Two of these, face to face, form the hub of a two-blade drone propeller that rocks on a cross pin. Datum: the rocking axis along y, at the hub's centre. The blades lie along x, and this clamp is the upper one.

- Blades turn on M8 bolts at x = ±45, through 16 mm spacer sleeves that reach from z = -10 to 10. Friction washers 36 mm across lie between the blade roots and both clamps.
- When folding, each blade root sweeps 23.7 mm round its bolt.
- Rocking bushes: 12 mm outside, half in each clamp. They lie between y = 15 and 21 on both sides, and beyond that each has a flange, 16 mm across and 2 mm thick, that reaches to y = 22.9.
- Rubber washers 3 mm thick fill the room to the yoke's cheeks at y = ±23, and should be lightly squeezed.
- The yoke's floor lies 26 mm from the axis and must stop the rocking at 10°.

At full speed each blade pulls with 8.7 kN, shared by both clamps. The hub works outdoors in spray. Make 40,000 a year.

At 40,000 a year, with one shape for both halves, this is a die casting in A380, tumbled and powder-coated. The bolt holes, the faces round them where sleeves, bolt heads and nuts press, and the bush seats must be masked from the powder. The holes narrow to 8.1 mm, which a coat of 0.07 mm a side would close to under 8 mm; under the bolts it would creep and let them slacken, and the bushes' bond would hold only to the coat.

A plate 132 × 42 mm and 7 mm thick starts at z = 10, where the sleeves end, so the bolts can draw it solid on them. Three-millimetre pockets lighten its outer face and leave ribs and a 19 mm boss round each bolt.

The middle is a hollow block with 4.5 mm walls. It ends at x = ±21, just clear of the swinging roots, and at y = ±20.7, which squeezes each rubber washer by 0.7 mm. Its height of 22.7 mm is set by the stop: at 10°, 22.7 cos 10° + 21 sin 10° = 26 mm.

Each clamp takes 4.4 kN. Across the bush seats about 260 mm² is left, so the direct stress is 17 MPa. The pull lies some 5 mm off that section's centre, which raises the peak to about 55 MPa.

The bush seats are cast at 12.3 mm for bonding, so they need no boring.

The model, in build123d:

```python
"""Blade clamp. Two of these hold the blades and the teeter bushes between them."""

import math
from build123d import *

DRAFT = 1.0  # mouldings
CAST_DRAFT = 1.5  # die castings
SPLIT = 0.3  # half the gap of a clamp
CLAMP_HALF, CLAMP_PLATE, CLAMP_BLOCK, CLAMP_TOP, BLADE_X = 21, (10, 17), 21, 22.7, 45
BUSH_SEAT = 12.3
FRONT = Plane.XZ  # outlines in x and z, along -y


def tan(degrees):
    return math.tan(math.radians(degrees))


def pairs(points):
    return [(side * x, y) for x, y in points for side in (1, -1)]


def rect(x0, x1, y0, y1, r=0):
    return [(x0, y0, r), (x1, y0, r), (x1, y1, r), (x0, y1, r)]


def centred(w, h, r=0, x=0, y=0):
    return rect(x - w / 2, x + w / 2, y - h / 2, y + h / 2, r)


def inset(corners, by):
    """The outline that lies so far inside the given one."""
    spots = [Vector(*c[:2]) for c in corners]
    sense = math.copysign(1, sum(a.cross(b).Z for a, b in zip(spots, spots[1:] + spots[:1])))
    moved = []
    for before, here, after, corner in zip(spots[-1:] + spots, spots, spots[1:] + spots[:1], corners):
        a, b = (here - before).normalized(), (after - here).normalized()
        spot = here + Vector(-a.Y - b.Y, a.X + b.X) * (sense * by / (1 + a.dot(b)))
        r = corner[2] if len(corner) > 2 else 0
        moved.append((spot.X, spot.Y, r and max(r - by * math.copysign(1, sense * a.cross(b).Z), 0.3)))
    return moved


def outline(corners, plane=Plane.XY):
    """A sketch through corners (x, y) or (x, y, radius)."""
    spots = [Vector(*c[:2]) for c in corners]
    bends = []
    for before, here, after, corner in zip(spots[-1:] + spots, spots, spots[1:] + spots[:1], corners):
        a, b = (before - here).normalized(), (after - here).normalized()
        r, half = corner[2] if len(corner) > 2 else 0, math.radians(a.get_angle(b)) / 2
        leg = r / math.tan(half)
        bends.append([here + a * leg, here + (a + b).normalized() * (r / math.sin(half) - r), here + b * leg] if r else [here])
    edges = []
    for bend, following in zip(bends, bends[1:] + bends[:1]):
        if len(bend) > 1:
            edges.append(Edge.make_three_point_arc(*bend))
        if (bend[-1] - following[0]).length > 1e-6:
            edges.append(Edge.make_line(bend[-1], following[0]))
    return plane * Face(Wire(edges))


def drafted(corners, z0, z1, draft=DRAFT, plane=Plane.XY, mode=Mode.ADD, lean=0):
    """Extrudes an outline from z0 to z1, narrowing by the draft; with lean, the pull slants toward -y."""
    far = [(x, y - (z1 - z0) * tan(lean), r) for x, y, r in inset(corners, abs(z1 - z0) * tan(draft))]
    return loft([outline(corners, plane.offset(z0)), outline(far, plane.offset(z1))], ruled=True, mode=mode)


def pegs(spots, d, z0, z1, draft=0, plane=Plane.XY, mode=Mode.ADD):
    """Round bosses or holes of diameter d at z0, narrowing toward z1."""
    high, axis = abs(z1 - z0), plane.z_dir * math.copysign(1, z1 - z0)
    feet = [Plane(plane.from_local_coords((x, y, z0)), plane.x_dir, axis) for x, y in spots]
    solids = [Solid.make_cone(d / 2, d / 2 - high * tan(draft), high, foot) if draft else Solid.make_cylinder(d / 2, high, foot) for foot in feet]
    return Part(solids) if mode == Mode.PRIVATE else add(solids, mode=mode)


def peg(d, z0, z1, draft=0, plane=Plane.XY, mode=Mode.ADD):
    return pegs([(0, 0)], d, z0, z1, draft, plane, mode)


def around(shape, count, start=0, mode=Mode.ADD):
    """A circular pattern about z."""
    return add([Rot(0, 0, start + 360 * k / count) * shape for k in range(count)], mode=mode)


z0, z1 = CLAMP_PLATE
end, middle = BLADE_X + CLAMP_HALF, centred(2 * CLAMP_BLOCK, 2 * CLAMP_HALF - 0.6, 3)
with BuildPart() as pocket:
    drafted([(CLAMP_BLOCK + 2, -17.5, 3), (end - 3.5, -17.5, 16), (end - 3.5, 17.5, 16), (CLAMP_BLOCK + 2, 17.5, 3)], z1, z0 + 4, 5)
    pegs([(BLADE_X, 0)], 19, z0, z1, 3, mode=Mode.SUBTRACT)
    drafted(centred(60, 3.6, 0, BLADE_X), z0, z1, 3, mode=Mode.SUBTRACT)
    drafted(centred(3.6, 60, 0, BLADE_X), z0, z1, 3, mode=Mode.SUBTRACT)
with BuildPart() as part:
    drafted(centred(2 * end, 2 * CLAMP_HALF, 19.5), z0, z1, CAST_DRAFT)
    drafted(middle, z0, CLAMP_TOP, CAST_DRAFT)
    drafted(middle, z0, SPLIT, CAST_DRAFT)
    drafted(inset(middle, 4.5), 0, CLAMP_TOP - 3.5, 2, mode=Mode.SUBTRACT)
    around(pocket.part, 2, mode=Mode.SUBTRACT)
    peg(BUSH_SEAT, -30, 30, plane=FRONT, mode=Mode.SUBTRACT)
    pegs(pairs([(BLADE_X, 0)]), 8.6, z1, z0, 2, mode=Mode.SUBTRACT)

result = part.part
```
